Four of these hold the inlet end of a fan in its steel shell and keep its vibration from the disk drives nearby; that makes 240,000 a year. The shell's sheet is 0.8 mm thick with a 4.4 mm hole. The fan's plastic flange lies 3.5 mm behind the sheet's inner face, about 2.6 mm thick at its own 4.4 mm hole, which is countersunk to 5.6 mm on the near side.

The fan weighs about 0.3 kg, shared by eight mounts, and runs at 9,000 to 10,000 rpm. Each mount goes into the sheet from outside. The fan is then pushed onto it from behind, where no hand or tool reaches. At most 3 mm may stand outside the sheet. Air is -10 to 70 °C.

At 150 Hz and above, the mount has to be soft enough to resonate far lower. Silicone of 30 Shore A stays soft over the whole temperature range. The spacer between sheet and flange is 6 mm across and 3.5 mm long. In shear it gives about 0.4 x 28 / 3.5 = 3 N/mm, so its 0.04 kg share of the fan resonates near 45 Hz.

A 4.8 mm neck sits tight in the sheet's hole, under a head 9.2 mm across and 2 mm high. The peg is 4.5 mm, a light press in the flange, and its coned nose finds the hole unseen. The spacer's end is a cone too: it leads the spacer through the sheet and then seats in the countersink.

A tail, 3 mm across at the nose, pulls the mount in and is cut off. A mould with many cavities, parted along the axis, suits the quantity.

CAD program (CadQuery, mm):

```python
"""Front isolator."""

import cadquery as cq

SHEET = 0.8
MOUNT_HOLE = 4.4
FRONT_GAP = 3.5
HEAD, HEAD_HIGH, HEAD_R = 9.2, 2, 0.6
SPACER, PEG_LONG, PEG_NOSE, TAIL = 6, 3.7, 1.2, 3
NECK, PEG = MOUNT_HOLE + 0.4, MOUNT_HOLE + 0.1
sheet = SHEET
gap = FRONT_GAP

neck, fan = NECK / 2, -sheet - gap
tip = fan - PEG_LONG  # a tail pulls it into the sheet and is then cut off; drawn as cut
isolator = (
    cq.Workplane("XZ")
    .moveTo(0, HEAD_HIGH)
    .lineTo(0, tip)
    .lineTo(TAIL / 2, tip)
    .lineTo(PEG / 2, tip + PEG_NOSE)
    .lineTo(PEG / 2, fan - (SPACER - PEG) / 2)
    .lineTo(SPACER / 2, fan)
    .lineTo(SPACER / 2, -sheet)
    .lineTo(neck, -sheet)
    .lineTo(neck, 0)
    .lineTo(HEAD / 2, 0)
    .lineTo(HEAD / 2, HEAD_HIGH - HEAD_R)
    .tangentArcPoint((-HEAD_R, HEAD_R), relative=True)
    .close()
    .revolve(360, (0, 0, 0), (0, 1, 0))
)

result = isolator
```
